We need a carrier for the switchgear in a compressor's electrical box, so that it can be wired on the bench and then put in whole. It holds about 11 kg, of which the inverter is 7.5 kg, and it shakes with the machine.

Datum: the lower left of four M6 standoffs; x right, z up. The others are at x 286 and z 584. The standoffs keep its back 6.5 mm off the box's wall, and there are 20 mm free beyond them at each side.

M5 screws come from the front:
- inverter: x 185 and 283, z 33 and 451
- four rails: x 41.5 and 151.5, z 47, 202, 382 and 552
- cable screen bracket: x 266, z −5 and 15

The motor cable's screen is earthed through that bracket, so contact there must be metallic. Dry, up to about 55 °C. Yearly need: 1,500.

A flat plate does this job; there is no need for a bend. I laser cut it from 2 mm galvanised DX51D, 314 × 610 mm. That covers all the fixings and puts the edges 13 to 14 mm beyond the standoffs' centres, within the 20 mm free at the sides.

Galvanised sheet is used as it comes. It needs no paint against rust, and the bare zinc gives the screen bracket its metallic contact.

A thread cut in 2 mm of sheet would hold an M5 screw by only 2 / 0.8 = 2.5 turns, too few for an inverter that shakes. So the fourteen device holes are 6.4 mm, for clinch nuts pressed in from behind. The nuts stand 2 mm proud of the back and stay clear of the wall 6.5 mm away. The four corner holes are 6.6 mm for the M6 screws.

The part in build123d (millimetres):

```python
"""Mounting plate. The brief's datum, the lower left standoff, is at x 26, z 238 here; the front lies on y = 0, and y runs toward the wall."""

import math
from build123d import *

X, Y, Z = Vector(1, 0, 0), Vector(0, 1, 0), Vector(0, 0, 1)
CUT = Mode.SUBTRACT
CLEARANCE = {4: 4.5, 5: 5.5, 6: 6.6, 8: 9, 10: 11}
CLINCH = {5: (6.4, 8.7, 2), 6: (8.7, 11, 4)}  # clinch nut: hole, body, height
PLATE_X = (12, 326)
PLATE_Z = (225, 835)
PLATE_SCREWS = [(x, z) for x in (26, 312) for z in (238, 822)]
RAIL_X = 122.5
RAIL_Z = (285, 440, 620, 790)
RAIL_HOLES = (-55, 55)
INVERTER_AT = (260, 480)
SHIELD_SCREWS = [(292, 233), (292, 253)]
INVERTER_HOLES = [(u, v) for u in (-49, 49) for v in (-209, 209)]


def across(axis, at):
    """The sketch plane square to an axis: y, z for "x"; x, z for "y"; x, y for "z"."""
    return {"x": Plane.YZ.offset(at), "y": Plane.XZ.offset(-at), "z": Plane.XY.offset(at)}[axis]


def pull(sketch, axis, start, end, mode=Mode.ADD, taper=0):
    """Extrudes a flat sketch along an axis."""
    way = {"x": X, "y": Y, "z": Z}[axis] * math.copysign(1, end - start)
    extrude(across(axis, start) * sketch, abs(end - start), dir=way, taper=taper, mode=mode)


def rounds(places, d):
    with BuildSketch() as shape:
        with Locations(*places):
            Circle(d / 2)
    return shape.sketch


def block(x0, x1, y0, y1, z0, z1, mode=Mode.ADD):
    with Locations(((x0 + x1) / 2, (y0 + y1) / 2, (z0 + z1) / 2)):
        Box(abs(x1 - x0), abs(y1 - y0), abs(z1 - z0), mode=mode)


PLATE_T = 2
PLATE_NUTS = [(INVERTER_AT[0] + u, INVERTER_AT[1] + v) for u, v in INVERTER_HOLES] + [(RAIL_X + u, z) for u in RAIL_HOLES for z in RAIL_Z] + SHIELD_SCREWS

with BuildPart() as plate:
    block(*PLATE_X, 0, PLATE_T, *PLATE_Z)
    pull(rounds(PLATE_SCREWS, CLEARANCE[6]), "y", 0, PLATE_T, CUT)
    pull(rounds(PLATE_NUTS, CLINCH[5][0]), "y", 0, PLATE_T, CUT)

result = plate.part
```
